- It holds a steering rack in mesh with its pinion. The rack's axis is x, through the origin; y points to the rear.
- Rack: 25 mm round, teeth toward +y, guided in two bushes of 32 mm outside and 20 long.
- Pinion: upright axis at y = 30.5, 44 mm over its teeth, from z = -11 to 11. Its shaft ends below in a bush of 17 mm outside, 15 long.
- Motor gearbox: stands at z = 46.7 on four M6 screws, 27 mm to each side of the pinion's axis in x and y.
- Axle beam: flat face at y = -56.5, four M8 bolts at x = ±20, z = 6 and 32, reaching 15 mm in.
- An 18 mm yoke behind the rack presses it into mesh with 250 N, from a spring under an M20 × 1.5 plug.
- Rubber bellows with 40 mm cuffs seal both ends.
- Rack force 4 kN at peak. Splashed from below.
- 300 a year.

Rack, pinion and yoke must line up closely, so one block carries all their bores. At 300 a year a casting would need a pattern and still be machined on every face. I mill it from 6061-T6 in four set-ups.

The body is 68 mm wide. The pinion's pocket is 48 mm across, which clears the teeth by 2 mm and leaves walls of 10 mm beside it. The pocket opens upward, so the gearbox closes it and the pinion goes in with its shaft. Below, the 17 mm bore for the shaft's bush stops at z = -27.3, 1 mm below the bush, and the body goes down to z = -31.3, which leaves a closed floor of 4 mm. With a bore right through, the body could end level with the bush, 5 mm higher, but splashed water and grit would reach bush and teeth.

Round spigots, 40 mm across and 10 long, take the bellows and lengthen the bush seats.

At 4 kN the bolts resist 4,000 × 56.5 = 226 N m. Spread over 40 mm, that is 2.8 kN on each M8. Threads 18 mm deep use the bolts' full 15 mm in the soft metal.

The part in build123d (millimetres):

```python
"""Rack housing. The rack runs along x through the origin."""

import math
from build123d import *

AXLE_Y = 285
BEAM = (40, 80)
END_PLAY = 0.3
RACK_BUSH = (25, 32, 20)
PINION_BUSH = (15, 17, 15)
ARM_L = 80
ARM_LEAN = 17
ARM_TIP = (-ARM_L * math.sin(math.radians(ARM_LEAN)), ARM_L * math.cos(math.radians(ARM_LEAN)))
RACK_Y = ARM_TIP[1] - AXLE_Y
RACK_D = 25
MODULE = 2
PINION_TEETH = 20
PINION_W = 22
PINION_R = MODULE * PINION_TEETH / 2
PINION_OFF = RACK_D / 2 - MODULE + PINION_R
HOUSING_W, HOUSING_BACK, HOUSING_ZS, HOUSING_SPIGOT, HOUSING_POCKET = 68, 68, (-31.3, 46.7), (40, 10), 48
HOUSING_FLOOR = 4  # closed under the pinion's bush, against splashes
HOUSING_FRONT = BEAM[0] / 2 - AXLE_Y - RACK_Y
HOUSING_BOLTS = [(x, z) for x in (-20, 20) for z in (6, 32)]
GEARBOX_SCREWS = 27
YOKE = (18, 26.5)
YOKE_PLUG = (20, 1.5, 12)
YOKE_THREAD = 23
PITCH = {3: 0.5, 4: 0.7, 5: 0.8, 6: 1, 8: 1.25, 10: 1.5, 12: 1.75, 16: 2}
DOWN = (Align.CENTER, Align.CENTER, Align.MAX)
RIGHT = Rot(0, 90, 0)
FORE = Rot(90, 0, 0)


def square(half):
    return [(x, y) for x in (-half, half) for y in (-half, half)]


def holes(places, d, depth):
    """Holes that go down from each place."""
    with Locations(*places):
        Cylinder(d / 2, depth, align=DOWN, mode=Mode.SUBTRACT)


def core_hole(d, depth):
    """Diameter and depth of the drill for a blind thread."""
    return round(d - PITCH[d] + 0.01, 1), depth + 2 * PITCH[d]


def blind_threads(places, d, depth):
    holes(places, d, depth)
    holes(places, *core_hole(d, depth))


def block(xs, ys, zs, mode=Mode.ADD):
    with Locations((sum(xs) / 2, sum(ys) / 2, sum(zs) / 2)):
        Box(*(abs(b - a) for a, b in (xs, ys, zs)), mode=mode)


POCKET_Z = -PINION_W / 2 - END_PLAY
HOUSING_THREAD, GEARBOX_THREAD = 18, 14
YOKE_CORE = (YOKE_PLUG[0] - YOKE_PLUG[1], YOKE_THREAD + 2 * YOKE_PLUG[1])

(low, high), (spigot, reach) = HOUSING_ZS, HOUSING_SPIGOT
with BuildPart() as housing:
    block((-HOUSING_W / 2, HOUSING_W / 2), (HOUSING_FRONT, HOUSING_BACK), HOUSING_ZS)
    with Locations(RIGHT):
        Cylinder(spigot / 2, HOUSING_W + 2 * reach)
        Cylinder(RACK_BUSH[1] / 2, HOUSING_W + 2 * reach, mode=Mode.SUBTRACT)
    holes([(0, PINION_OFF, high)], HOUSING_POCKET, high - POCKET_Z)
    holes([(0, PINION_OFF, high)], PINION_BUSH[1], high - low - HOUSING_FLOOR)
    blind_threads([(x, PINION_OFF + y, high) for x, y in square(GEARBOX_SCREWS)], 6, GEARBOX_THREAD)
    blind_threads([Pos(x, HOUSING_FRONT, z) * FORE for x, z in HOUSING_BOLTS], 8, HOUSING_THREAD)
    for d, depth in ((YOKE[0], -HOUSING_FRONT), YOKE_CORE, (YOKE_PLUG[0], YOKE_THREAD)):
        holes([Pos(0, HOUSING_FRONT, 0) * FORE], d, depth)

result = housing.part
```
